Four ball-tipped antennae stand on a toy robot's head, and a child will use them as handles. This piece is the stalk and the front of the ball; a separate cap closes the ball's rear. z runs along the stalk from the head's surface, y to the rear.

- Head: round seat Ø16.7, 1 mm deep; through its 1.5 mm floor, to z −2.5, a hole Ø6.7 with a flat 2.76 mm behind the axis; the head is hollow beyond
- Cap: rear half of a Ø22 ball centred at z 22.5, meeting this piece at y 0 above z 13; two holes Ø1.46, 1.6 mm deep, at x ±9.55, z 22.5
- Both show three slots in the ball's top, 120° apart with one pointing to the rear, 3.4 mm wide, reaching 8.8 mm from the axis, down to z 24.5
- Pull on the ball: up to 50 N, any direction
- Permanent joints; no sharp edges
- 240,000 a year

A solid 22 mm ball would sink as it cools, so the ball is hollow with a 2.7 mm wall, and that is why its rear is a separate cap. Two 1.4 mm pegs place the cap for cementing.

The stalk tapers from 16.4 mm at the head to 10.8 mm under the ball, since a sideways pull bends it most at its foot. A pocket from behind leaves walls of about 3 mm, again against sinking, and can't be seen from the front.

The wide foot sits in the head's recess and takes the bending. A 6.6 mm root with a flat goes into the hole, so the slots always face the right way, and gives the cement a wall to shear on. The root is hollow too.

It is injection moulded in ABS, which cements well, and opens front to back. One slide forms the slots with their rounded rims, another the hollow root.

The rims of the slots and the pocket are rounded to 0.5 mm, because a child grips them: left plain, the slots' outer ends would meet the ball at 37° and the pocket's rim would meet the stalk at about 60°. The pocket's corners and the tip between the two front slots are rounded to 1 mm, so that each rim runs smoothly round them. The cap's designer is asked for the same on its slots: 0.5 mm on the rims, and 1 mm on the two tips between them.

CAD program (FreeCAD, mm):

```python
"""Antenna."""

import FreeCAD as App
import Part
from FreeCAD import Vector
from math import cos, radians, sin, tan

DRAFT = 1  # pocket, and ledge under the cap, degrees
CORE_DRAFT = 0.6  # slots, pegs, root and its bore, degrees
BALL_D, BALL_Z = 22, 22.5
STALK_FOOT_D, STALK_NECK_D, STALK_H = 16.4, 10.8, 13
BALL_SLOT_W, BALL_SLOT_REACH, BALL_SLOT_FLOOR = 3.4, 8.8, 24.5
BALL_WALL, BALL_PEG = 2.7, 1.4  # a solid ball would sink: it is hollow, with a glued back
SEAT_DEPTH, ROOT_D, ROOT_FLAT, ROOT_END = 1, 6.6, 2.7, 4
RIM, CORNER = 0.5, 1  # rounds for a child's hand: rims of slots and pocket, and the corners round which they run


def lean(height, angle=CORE_DRAFT):
    """How far a drafted face leans over that height."""
    return abs(height) * tan(radians(angle))


def polar(radius, angle):
    return Vector(radius * cos(radians(angle)), radius * sin(radians(angle)), 0)


def block(*points):
    """A block right across the part; points are y and height."""
    corners = [Vector(-BALL_D, y, z) for y, z in points]
    return Part.Face(Part.makePolygon(corners + corners[:1])).extrude(Vector(2 * BALL_D, 0, 0))


def rounded(points, radius, inset=0):
    """A convex outline with rounded corners, all of it drawn in by inset."""
    arcs = []
    for before, corner, after in zip(points[-1:] + points[:-1], points, points[1:] + points[:1]):
        u = (before - corner).normalize()
        v = (after - corner).normalize()
        sine, cosine = u.cross(v).Length, u.dot(v)
        centre = corner + (u + v) * (radius / sine)
        r = radius - inset
        start = centre + (u * cosine - v) * (r / sine)
        middle = centre - (u + v).normalize() * r
        end = centre + (v * cosine - u) * (r / sine)
        arcs.append((start, middle, end))
    edges = []
    for arc, following in zip(arcs, arcs[1:] + arcs[:1]):
        edges.append(Part.Arc(*arc).toShape())
        edges.append(Part.LineSegment(arc[2], following[0]).toShape())
    return Part.Wire(edges)


def antenna_root():
    height = ROOT_END - SEAT_DEPTH
    root = Part.makeCone(ROOT_D / 2 - lean(height), ROOT_D / 2, height, Vector(0, 0, -ROOT_END))
    root.rotate(Vector(0, 0, 0), Vector(0, 0, 1), 90)  # seam on the side of the flat
    return root.cut(block(
        (ROOT_FLAT, -SEAT_DEPTH), (ROOT_FLAT - lean(height), -ROOT_END), (ROOT_D, -ROOT_END), (ROOT_D, -SEAT_DEPTH)
    ))


def slot_outline(inset=0):
    """Three slots that meet in the middle, drawn in by inset."""
    half, tip = BALL_SLOT_W / 2 - inset, CORNER + inset
    right = polar(half / cos(radians(30)), 30)
    left = polar(half / cos(radians(30)), 150)
    centre = polar((half + tip) / cos(radians(30)), 270)
    tip_left, tip_right = centre + polar(tip, 120), centre + polar(tip, 60)
    edges = []
    for angle, start, stop in ((90, right, left), (210, left, tip_left), (330, tip_right, right)):
        end = polar(BALL_SLOT_REACH - BALL_SLOT_W / 2, angle)
        a, b = end + polar(half, angle - 90), end + polar(half, angle + 90)
        edges.append(Part.LineSegment(start, a).toShape())
        edges.append(Part.Arc(a, end + polar(half, angle), b).toShape())
        edges.append(Part.LineSegment(b, stop).toShape())
        if angle == 210:
            edges.append(Part.Arc(tip_left, centre + polar(tip, 90), tip_right).toShape())  # the tip between the front two
    return Part.Wire(edges)


def ball_slots():
    top = BALL_Z + BALL_D / 2
    wide = slot_outline().translated(Vector(0, 0, top))
    narrow = slot_outline(lean(top - BALL_SLOT_FLOOR)).translated(Vector(0, 0, BALL_SLOT_FLOOR))
    return Part.makeLoft([narrow, wide], True, True)


def ball_back():
    """What lies behind the middle of the ball and above the stalk."""
    top = STALK_H + 2 * BALL_D
    return block((0, STALK_H), (BALL_D, STALK_H - lean(BALL_D, DRAFT)), (BALL_D, top), (0, top))


def ball_pegs():
    pegs = []
    for side in (1, -1):
        at = Vector(side * (BALL_D - BALL_WALL - 0.2) / 2, 0, BALL_Z)
        peg = Part.makeCone(BALL_PEG / 2 + lean(BALL_PEG), BALL_PEG / 2, BALL_PEG, at, Vector(0, 1, 0))
        pegs.append(peg.makeChamfer(0.3, [e for e in peg.Edges if e.CenterOfMass.y > BALL_PEG - 0.01]))
    return pegs


def antenna_body():
    foot, neck = STALK_FOOT_D / 2, STALK_NECK_D / 2
    seat = Part.makeCylinder(foot, SEAT_DEPTH, Vector(0, 0, -SEAT_DEPTH))
    stalk = Part.makeCone(foot, neck, STALK_H + 0.5)
    middle = Vector(0, 0, BALL_Z)
    ball = Part.makeSphere(BALL_D / 2, middle).cut(Part.makeSphere(BALL_D / 2 - BALL_WALL, middle))
    ball.rotate(Vector(0, 0, 0), Vector(0, 0, 1), 90)  # seam at the back
    return seat.multiFuse([stalk, ball]).removeSplitter().cut(ball_slots())


def antenna_pocket():
    outline = [Vector(-4.3, 0, 1.8), Vector(4.3, 0, 1.8), Vector(2.7, 0, STALK_H - 2), Vector(-2.7, 0, STALK_H - 2)]
    wide = rounded(outline, CORNER).translated(Vector(0, STALK_FOOT_D / 2, 0))
    narrow = rounded(outline, CORNER, lean(STALK_FOOT_D, DRAFT)).translated(Vector(0, -STALK_FOOT_D / 2, 0))
    pocket = Part.makeLoft([narrow, wide], True, True)
    return pocket.common(block((-5.2, 0), (BALL_D, 0), (BALL_D, STALK_H), (-5.2 + 0.2 * STALK_H, STALK_H)))


def make_antenna():
    antenna = antenna_body()
    ball = max([f for f in antenna.Faces if isinstance(f.Surface, Part.Sphere)], key=lambda f: f.Area)
    rims = [e for e in ball.Edges if e.CenterOfMass.y < 0 and e.CenterOfMass.z > BALL_Z]
    antenna = antenna.makeFillet(RIM, rims)  # rims of the front slots
    antenna = antenna.cut(ball_back())
    antenna = antenna.multiFuse(ball_pegs() + [antenna_root()]).removeSplitter()
    antenna = antenna.makeChamfer(0.4, [e for e in antenna.Edges if e.BoundBox.ZMax < -ROOT_END + 0.01])
    antenna = antenna.cut(antenna_pocket())
    rims = [e for e in antenna.Edges if e.CenterOfMass.y > 4 and 1 < e.CenterOfMass.z < STALK_H - 1]
    antenna = antenna.makeFillet(RIM, rims)  # rim of the pocket
    bore = ROOT_D / 4 - 0.2
    return antenna.cut(Part.makeCone(bore + lean(ROOT_END), bore, ROOT_END, Vector(0, 0, -ROOT_END)))


result = make_antenna()
Part.show(result)
```
